When a robot's lower arm leans back too far, this piece on its shoulder hub meets a buffer on the column. It also takes a gauge pin that marks the arm's zero.

Datum: the shoulder axis, with one radius drawn outward from it.

- Hub: structural steel, 230 mm across.
- Buffer: 60 mm across. At the stop its face is parallel to the radius and 18.5 mm beside it, and its centre is 224 mm out and, along the axis, 16 mm in from the hub's end face.
- Gauge pin: 8 mm, parallel to the axis, 150 mm out and 39 mm beside the radius, on the same side.
- Along the axis, the piece must stay between the hub's end face and a plane 48 mm in from it, where a counterweight swings past.
- Load: the drive pushes with up to 7,800 N·m.
- 300 a year.

The force on the buffer is 7,800 N·m / 0.224 m = 35 kN, pushing on a short cantilever. I flame-cut it from 40 mm S355 plate, hollow its root to the hub's 230 mm and weld it on. Set 4 mm in from the hub's end face, it leaves 4 mm to the counterweight.

The contact face is straight and lies flat on the buffer. It ends 259 mm out, 5 mm beyond the buffer's edge. The back slopes, so the lug is 25 mm deep at its tip and about 63 mm where the face meets the hub. There the moment is 35 kN × 111 mm = 3.9 kN·m, and 40 × 63² / 6 = 26,500 mm³ gives about 145 MPa, well under the steel's yield.

The 8 mm hole lies well inside the outline. It is reamed only after welding, so that distortion can't move the zero.

CAD program (CadQuery, mm):

```python
"""Rest lug.

The shoulder axis is z, and x points along the lower arm; the brief's radius lies at -166 degrees from x.
z = 0 is the lug's face 4 mm in from the hub's end face, and z grows toward the counterweight."""

from math import cos, radians, sin
import cadquery as cq

LEAD_IN = 0.8


def polar(r, angle):
    return r * cos(radians(angle)), r * sin(radians(angle))


SHOULDER_X = -310
LOWER_ANGLE = 126.5
ARM_STOPS = (54, 173.5)
ZERO_PIN = 8
ZERO_R = 155
ZERO_ANGLES = (-25, 5)
STOP_BUFFER_HEIGHT = 40
REST_SEAT = ((-414, -200), -22)


def on_seat(seat, along, above=0):
    """A point (x, z) along a buffer's seat in the column, or so far above it."""
    (x, z), angle = seat
    along_x, along_z = polar(along, angle - 90)
    above_x, above_z = polar(above, angle)
    return x + along_x + above_x, z + along_z + above_z


def from_arm(point, angle):
    """A point (x, z) of the column, as the lower arm sees it at that angle."""
    x, z = point[0] - SHOULDER_X, point[1]
    c, s = polar(1, angle)
    return x * c + z * s, z * c - x * s


HUB_D = 230
REST_LUG = [(*from_arm(on_seat(REST_SEAT, along, STOP_BUFFER_HEIGHT + behind), ARM_STOPS[0]), *r)
            for along, behind, *r in ((-125, 0), (35, 0, 4), (35, 25, 8), (-175, 80))]
REST_LUG_T = 40
REST_LUG_ZERO = polar(ZERO_R, ZERO_ANGLES[0] - LOWER_ANGLE)

lug = cq.Workplane("XY").polyline([c[:2] for c in REST_LUG]).close().extrude(REST_LUG_T)
for x, y, *radius in REST_LUG:
    if radius:
        lug = lug.edges(cq.selectors.NearestToPointSelector((x, y, REST_LUG_T / 2))).fillet(radius[0])

lug = lug.cut(cq.Workplane("XY").circle(HUB_D / 2).extrude(REST_LUG_T))

# the pin's hole, with its lead-in at z = 0
result = (
    lug.faces("<Z")
    .workplane(origin=(*REST_LUG_ZERO, 0))
    .cskHole(ZERO_PIN, ZERO_PIN + 2 * LEAD_IN, 90)
)
```
